- Holds a navigation lamp under the outer end of one motor housing on a drone.
- Datum: motor axis meets arm axis; x outward, z up.
- The housing's end face is at x = 50 and its floor at z = -15. A 2 mm motor plate on top ends at z = 5, held by M3 x 8 screws at (40, ±11) in threads that start at z = 3. These screws may be shared.
- The motor's spinning bell has a radius of 29 mm.
- The lamp is 36 x 24 x 11 mm, weighs 7 g and has an 11.8 mm spigot, 4 mm high, on top. It must hang at least 35 mm below the housing's floor so that the housing doesn't hide it.
- A 1.8 mm lead leaves the end face at z = -5.
- 50 a year.

With one per craft and a bent, hollow form, this is a job for PA12 sintered from powder. It needs no fixings of its own: a tab lies on the motor plate under two screws that are already there. The tab is 4 mm thick but only 2 mm under the heads, so the 8 mm screws still get 4 mm of thread. It starts at x = 35, 6 mm clear of the bell.

From the tab the hood drops down the housing's end face with 0.3 mm of play, then steps under the floor. The lamp's seat is at z = -59, 44 mm below the housing. A 12 mm hole takes the spigot with 0.2 mm of play, so the lamp is glued to its seat.

Walls are 2 mm round a hollow, so the lead runs inside from a 6 mm hole near the top. One side wall carries on outward as a thin fin. It ends at z = -59, where the lamp's body begins, so it's too high to shade the lamp. Nothing in the brief calls for it, and it can be left off.

The part in CadQuery (millimetres):

```python
"""Light hood. Hangs on the outer end of a motor housing, with a thin fin above the lamp."""

import cadquery as cq

SHEET = 2
M3_FREE = 3.4
PRINT_PLAY = 0.3
POD_PLAN = [(50, 17), (13, 32), (-13, 32), (-50, 19)]
POD_TOP = 3
POD_BOTTOM = -15
POD_WALL = 2
LID_SCREWS = (40, 11)
HOOD_HALF, HOOD_FLOOR, HOOD_TAB, LAMP_X, LAMP, LAMP_LEAD_Z = 16, -59, 4, 67, (36, 24, 11), -5
MOTOR_Z = POD_TOP + SHEET


end, top, toe = POD_PLAN[0][0] + PRINT_PLAY, MOTOR_Z + HOOD_TAB, LAMP_X + LAMP[0] / 2 + 5
heel = LAMP_X - LAMP[0] / 2 - 4

hood = (
    cq.Workplane("XZ")
    .polyline([(LID_SCREWS[0] - 5, MOTOR_Z), (end, MOTOR_Z), (end, POD_BOTTOM), (heel, POD_BOTTOM - 6), (heel, HOOD_FLOOR), (toe, HOOD_FLOOR),
               (end + 8, -8), (end + 5, top), (LID_SCREWS[0] - 5, top)])
    .close()
    .extrude(HOOD_HALF, both=True)
)

fin_points = [(end + 5, -6), (toe + 2, -12), (toe - 5, -36), (toe + 6, HOOD_FLOOR), (toe - 2, HOOD_FLOOR)]
fin = (
    cq.Workplane("XZ", origin=(0, POD_WALL - HOOD_HALF, 0))
    .polyline(fin_points)
    .close()
    .extrude(POD_WALL)
)
for (x, z), radius in zip(fin_points, (0, 1, 6, 2, 0)):
    if radius:
        corner = cq.selectors.NearestToPointSelector((x, POD_WALL / 2 - HOOD_HALF, z))
        fin = fin.edges("|Y").edges(corner).fillet(radius)

hollow = (
    cq.Workplane("XZ")
    .polyline([(end + 2, -2), (end + 2, POD_BOTTOM - 1), (heel + 2, POD_BOTTOM - 7), (heel + 2, HOOD_FLOOR + 2), (toe - 4, HOOD_FLOOR + 2), (end + 5.5, -8)])
    .close()
    .extrude(HOOD_HALF - POD_WALL, both=True)
)
lamp_hole = cq.Workplane("XY", origin=(LAMP_X, 0, HOOD_FLOOR)).circle(12 / 2).extrude(2)
lead_hole = cq.Workplane("YZ", origin=(end, 0, LAMP_LEAD_Z - 1)).circle(6 / 2).extrude(3)

hood = (
    hood.union(fin)
    .cut(hollow)
    .cut(lamp_hole)
    .cut(lead_hole)
    .faces(">Z")
    .workplane(origin=(0, 0, top))
    .pushPoints([(LID_SCREWS[0], side * LID_SCREWS[1]) for side in (1, -1)])
    .cboreHole(M3_FREE, 2 * 3.2, HOOD_TAB - SHEET, HOOD_TAB)
)

result = hood
```
